Under a square lamp head sits a frame that does two things: it clamps the diffuser dome and carries four light-sensor pods.

Take the lamp's vertical axis and the underside of the head's floor as datum. The floor is 60.6 mm square inside panels of 63 mm, with screw holes for 2.2 mm tapping screws at (±22.5, ±22.5). The dome hangs down through the frame. It is 54 mm across, and its rim, 57 mm across, lies in a recess flush with the floor's underside.

The pods sit at 0, 90, 180 and 270 degrees, centred 74.5 mm from the axis. Each is 18 mm deep radially and 28 mm wide, and reaches 7.5 mm below the datum, so it passes through the frame's plane. Its two ears rest on top of the frame, with screws 17.2 mm to either side of the pod's centre.

If the lamp comes down on something, 37 N may push up on one pod's outer edge; if it rises against something, 53 N may push down there. The first contact is harder for a moment. One frame a year.

All the interfaces lie in one plane, so the frame can be a single flat sheet: laser-cut aluminium 5052, 3.04 mm thick, painted.

The middle is a 63 mm square with a 54.6 mm hole. The dome passes with 0.3 mm all round, and the edge holds its rim by 1.2 mm.

Each pod must pass through the plane, so it sits between two bars, 28.5 mm apart, that leave 0.25 mm on each side. The bars are 5.9 mm wide and end level with the pod, 83.5 mm from the axis. The ears' screw holes lie on their middle lines.

At its root, 52 mm from the pod's outer edge, each bar sees 18.5 N x 52 mm = 962 N mm from the upward push and 26.5 N x 52 mm = 1378 N mm from the downward one. Bars 4 mm wide would have a section modulus of 6.2 mm³. The downward push would then give 222 MPa, above this alloy's yield of about 190 MPa, and bend them for good. At 5.9 mm the section modulus is 9.1 mm³, and the two pushes give 106 and 152 MPa. A hard first blow may still bend the bars. I accept that, since the frame is one flat part that is quickly cut again. The 2.4 mm screw holes are drilled.

The model, in build123d:

```python
"""Sensor frame. Clamps the dome's rim and carries the four pods, each between two bars.

The origin is on the lamp's axis, in the frame's underside, which lies FRAME_T below the datum.
"""

from math import cos, radians, sin
from build123d import *

FRAME_T = 3.04
CLEAR = {2: 2.4, 2.5: 2.9, 3: 3.4, 4: 4.5, 5: 5.5, 6: 6.6}  # clearance hole for each screw size
SERVO_PLAY = 0.25
CAGE = 63
FRAME_SCREWS = 45
DOME_R = 27
POD = (18, 28, 20)
POD_RADIUS = 74.5
POD_EARS = 34.4
FORK_BAR = 5.9  # at 4 a push down on a pod would bend the bars for good
QUARTERS = (0, 90, 180, 270)


def polar(centre, length, angle):
    return centre[0] + length * cos(radians(angle)), centre[1] + length * sin(radians(angle))


def corners(width, height):
    return [(x * width / 2, y * height / 2) for x in (-1, 1) for y in (-1, 1)]


CUT = Mode.SUBTRACT


def both(width, centre=0):
    return centre - width / 2, centre + width / 2


def circles(d, places):
    """Holes in a sketch."""
    with Locations(*places):
        Circle(d / 2, mode=CUT)


FRAME_HOLES = corners(FRAME_SCREWS, FRAME_SCREWS) + [polar(polar((0, 0), POD_RADIUS, a), y, a + 90) for a in QUARTERS for y in both(POD_EARS)]

end = POD_RADIUS + POD[0] / 2
bar = POD[1] / 2 + SERVO_PLAY + FORK_BAR / 2
with BuildPart() as part:
    with BuildSketch():
        RectangleRounded(CAGE, CAGE, 2)
        with PolarLocations(0, 4):
            with Locations(*[(end / 2, y) for y in (-bar, bar)]):
                Rectangle(end, FORK_BAR)
        circles(2 * DOME_R + 0.6, [(0, 0)])
        circles(CLEAR[2], FRAME_HOLES)
    extrude(amount=FRAME_T)

result = part.part
```
